An upright air cylinder that lifts a snow blade has to rock a few degrees as the blade rises. This part fits under its lower cap and gives it a level pivot axis. The cap is 78 mm square with a 45 mm collar pointing down, and has four M8 threads, 16 mm deep, on a 56.5 mm square about the cylinder's axis. The pivots are two shoulder screws, 12 mm in diameter with M10 threads 16 mm long, on one line that crosses the cylinder's axis. They turn in bearings centred 61.5 mm to each side, whose inner faces are 97 mm apart. The cylinder presses down with up to 2,240 N, outdoors in winter. A single piece is required.

The pivot threads go into the edges of the plate, and they set its thickness: 20 mm leaves 5 mm of steel above and below an M10 thread. The plate is laser-cut from S235, then drilled and tapped.

It is 96 mm long, for 0.5 mm of play at each bearing, and 76 mm wide, just inside the cap. The middle hole is 45.5 mm and centres the plate on the collar. Between this hole and each end there are 25 mm, enough for 16 mm of thread. Four 9 mm holes take M8 × 35 screws from below, which reach 15 mm into the cap.

The cylinder presses on the plate, so these screws carry little. Each pivot takes 1,120 N. With the cap's force acting about 28 mm from the middle, the moment is 38 N·m. Beside the big hole 30.5 mm of width remain, and the stress is about 19 MPa.

The model, in FreeCAD:

```python
"""Trunnion plate."""

import FreeCAD as App
import Part
from FreeCAD import Vector

EX = Vector(1, 0, 0)
EZ = Vector(0, 0, 1)
SIDES = (-1, 1)  # left, right
CLEAR = {3: 3.4, 4: 4.5, 5: 5.5, 6: 6.6, 8: 9, 10: 11}  # clearance holes


def both(*sizes):
    """Each size to the left and to the right of the middle."""
    return [side * size for side in SIDES for size in sizes]


def grid(x, y):
    return [(i, j) for i in both(x) for j in both(y)]


SEAM = 0.5
CYL_SCREWS = grid(28.25, 28.25)
CYL_COLLAR = 45
TRUNNION_T = 20
TRUNNION_X = 48
TRUNNION_W = 76
TRUNNION_THREAD = 10


def block(x0, x1, y0, y1, z0, z1, r):
    """A box between limits, its upright edges rounded by r."""
    box = Part.makeBox(x1 - x0, y1 - y0, z1 - z0, Vector(x0, y0, z0))
    upright = [e for e in box.Edges if e.BoundBox.ZLength > (z1 - z0) / 2]
    return box.makeFillet(r, upright)


def drill(shape, d, depth, starts, way=EZ):
    for start in starts:
        shape = shape.cut(Part.makeCylinder(d / 2, depth, start, way))
    return shape


plate = block(-TRUNNION_X, TRUNNION_X, -TRUNNION_W / 2, TRUNNION_W / 2, -TRUNNION_T / 2, TRUNNION_T / 2, 8)
plate = drill(plate, CYL_COLLAR + SEAM, TRUNNION_T, [Vector(0, 0, -TRUNNION_T / 2)])  # ISO 15552 front face: 45 collar, 56.5 square
plate = drill(plate, CLEAR[8], TRUNNION_T, [Vector(x, y, -TRUNNION_T / 2) for x, y in CYL_SCREWS])
for side in SIDES:
    plate = drill(plate, TRUNNION_THREAD, TRUNNION_X, [EX * (side * TRUNNION_X)], EX * -side)

result = plate
Part.show(result)
```
